- **Task:** pushes and pulls the head that carries bolt blanks from die to die.
- **Datum:** axis of the shoulder screw on the head.
- **Other end:** a like screw on the driving lever, 530 away. Lever and the head's two swing bars are all 260 long. The bars keep the head square; the 530 sets where it stops before the dies, and an error in it shifts the head by as much.
- **Screws:** shoulders 24.95 in diameter and 25 long, heads 36 across.
- **Motion:** the lever's end turns ±12.2° on its screw, 120 times a minute. Link and head both stay square to the dies, so the head's end doesn't turn.
- **Moved mass:** about 60 kg, with a peak of 44 m/s².
- **Surroundings:** splashed with oil, some scale.
- **Output:** 20 a year.

The force is modest: 60 kg x 44 m/s² = 2.6 kN. What wears is the joint on the lever, which rocks and never turns fully round. The one on the head doesn't turn, but takes the same load to and fro, which would fret steel on steel. So I make the whole link of aluminium bronze and let it run straight on the hardened screws. A steel link would need two pressed bushes, which are extra parts that can creep.

Each 25 mm eye then carries 2,600/(25 x 24.8) = 4.2 N/mm², little for this bronze. The bar between is 34 x 24.8 mm and sees about 3 N/mm².

At 24.8 mm thick, the link has 0.2 mm of end play on the 25 mm shoulders. The eyes are 54 mm across, wider than the screw heads, and run into the bar with 27 mm radii.

The link is milled from plate, and both eyes are bored in the same setting. That secures the 530 mm on which the head's place before the dies depends.

The model, in build123d:

```python
"""Transfer link."""

import math
from build123d import *

FLOAT = 0.2  # end play
SIDE_Y = 960
ADD, CUT = Mode.ADD, Mode.SUBTRACT
AXES = {"X": Vector(1, 0, 0), "Y": Vector(0, 1, 0), "Z": Vector(0, 0, 1)}


def point(axis, along, u=0, v=0):
    """Across X, u and v are y and z; across Y, x and z; across Z, x and y."""
    return {"X": (along, u, v), "Y": (u, along, v), "Z": (u, v, along)}[axis]


def across(axis, along):
    return {"X": Plane.YZ.offset(along), "Y": Plane.XZ.offset(-along), "Z": Plane.XY.offset(along)}[axis]


def facing(way, x=0, y=0, z=0):
    """A place whose own z points that way."""
    return Location((x, y, z), {"+X": (0, 90, 90), "-X": (0, -90, -90), "+Y": (-90, 0, 180), "-Y": (90, 0, 0), "+Z": (0, 0, 0), "-Z": (180, 0, 0)}[way])


def polar(r, angle, about=(0, 0)):
    return about[0] + r * math.cos(math.radians(angle)), about[1] + r * math.sin(math.radians(angle))


def bearing_of(a, b):
    return math.degrees(math.atan2(b[1] - a[1], b[0] - a[0]))


def both(n):
    return -n, n


def oblong(u0, u1, v0, v1, r=0):
    return [(u0, v0, r), (u1, v0, r), (u1, v1, r), (u0, v1, r)]


def path(corners, closed=False):
    """Lines through corners (u, v) or (u, v, radius)."""
    runs = []
    for k, c in enumerate(corners):
        p, r = c[:2], c[2] if len(c) > 2 else 0
        if r:
            back, on = bearing_of(p, corners[k - 1]), bearing_of(p, corners[(k + 1) % len(corners)])
            half = ((on - back + 180) % 360 - 180) / 2
            leg = r / abs(math.tan(math.radians(half)))
            runs.append((polar(leg, back, p), polar(math.hypot(leg, r) - r, back + half, p), polar(leg, on, p)))
        else:
            runs.append((p,))
    with BuildLine() as line:
        for k, run in enumerate(runs):
            if (k or closed) and math.dist(runs[k - 1][-1], run[0]) > 1e-6:
                Line(runs[k - 1][-1], run[0])
            if len(run) == 3:
                ThreePointArc(*run)
    return line.wire()


def raise_face(axis, a, b, face, mode=ADD):
    with BuildSketch(across(axis, min(a, b))) as sketch:
        add(face)
    extrude(sketch.sketch, abs(b - a), dir=AXES[axis], mode=mode)


def prism(axis, a, b, corners, mode=ADD):
    raise_face(axis, a, b, Face(path(corners, True)), mode)


def boss(axis, a, b, d, *at, mode=ADD):
    with Locations(*[facing("+" + axis, *point(axis, (a + b) / 2, *p)) for p in at or [(0, 0)]]):
        Cylinder(d / 2, abs(b - a), mode=mode)


def bore(axis, a, b, d, *at):
    boss(axis, a, b, d, *at, mode=CUT)


LINK_Y = 430
axis = "Z"
length = SIDE_Y - LINK_Y
thick = 25 - FLOAT
width = 34
eye = 54
hole = 25

with BuildPart() as bar:
    prism(axis, 0, thick, oblong(0, length, *both(width / 2)))
    boss(axis, 0, thick, eye, (0, 0), (length, 0))
    fillet([e for e in bar.edges().filter_by(Axis((0, 0, 0), AXES[axis])) if 1 < min(e.center().X, length - e.center().X) < eye / 2 - 0.5], eye / 2)
    bore(axis, 0, thick, hole, (0, 0), (length, 0))

result = bar.part
```
